Eight of these struts carry a gripping platform a few millimetres across; that makes 40 a year.

- Datum: the link's middle, x along it.
- A silicone joint, 0.4 mm thick, sits at each end, with its centre at x = ±2.45. The link's metal must end at x = ±2.25. Inside the link the joint forms a 0.7 mm disc centred at x = ±1.865, cast round a 0.35 mm aluminium post and joined to the outside by a neck 0.4 mm wide.
- The joints are cast in place, flush with both faces, and hardly stick to unprimed metal.
- The nearest parallel link lies 1.6 mm away, centre to centre. Both swing sideways together by up to 6°.
- Axial load: 35 mN, push or pull.
- It reverses many times a second, so it should weigh no more than 4 mg.
- Dry laboratory air.

At 35 mN strength hardly matters; the job is to hold two rubber discs with little mass. The link is laser-cut from 0.4 mm 6061 sheet, the joints' own thickness, and anodised dark.

Each end is a socket 1.1 × 1.1 mm round a 0.7 mm pocket. That leaves a 0.2 mm wall on each side, where the stress is 0.035 N / (2 × 0.2 × 0.4 mm²) = 0.2 MPa. Beside the throat the metal runs out to 0.1 mm. That is fine for the load but hard for the laser, so it is the feature to inspect. The 0.4 mm throat keeps the disc in by shape, as the post stops the rubber from squeezing through. That works only in the plane of the sheet: the pocket's walls are straight, so the disc could still slip out through either face. The pocket walls must therefore be primed, after anodising and before the joints are cast.

Between parallel links 0.5 mm stays free. The shank narrows to 0.5 mm, with 0.1 mm fillets where it meets the sockets, and the whole link weighs about 3 mg.

The model, in OpenSCAD:

```openscad
// Link.

$fn = 96;

WAFER = 0.4;
LINK = 4.9;  // joint centre to joint centre
SHANK_W = 0.5;
SOCKET_W = 1.1;
SOCKET_L = 1.1;
SOCKET_R = 0.15;
SHANK_R = 0.1;
NECK_L = 0.4;
NECK_W = 0.4;
RING_PITCH = 1.17;
POCKET_D = 0.7;
RING_AT = RING_PITCH / 2;

SOCKET_PITCH = LINK - NECK_L - SOCKET_L;

// The outline of a soft joint, along x about its centre.
module dog_bone() {
    square([RING_PITCH, NECK_W], center = true);
    for (x = [-RING_AT, RING_AT])
        translate([x, 0])
            circle(d = POCKET_D);
}

module socket() {
    offset(r = SOCKET_R)
        square([SOCKET_L - 2 * SOCKET_R, SOCKET_W - 2 * SOCKET_R], center = true);
}

module outline() {
    difference() {
        // round the inner corners where the shank meets the sockets
        offset(r = -SHANK_R)
            offset(delta = SHANK_R)
                union() {
                    square([SOCKET_PITCH, SHANK_W], center = true);
                    for (side = [-1, 1])
                        translate([side * SOCKET_PITCH / 2, 0])
                            socket();
                }
        for (side = [-1, 1])
            translate([side * LINK / 2, 0])
                dog_bone();
    }
}

linear_extrude(height = WAFER, center = true)
    outline();
```
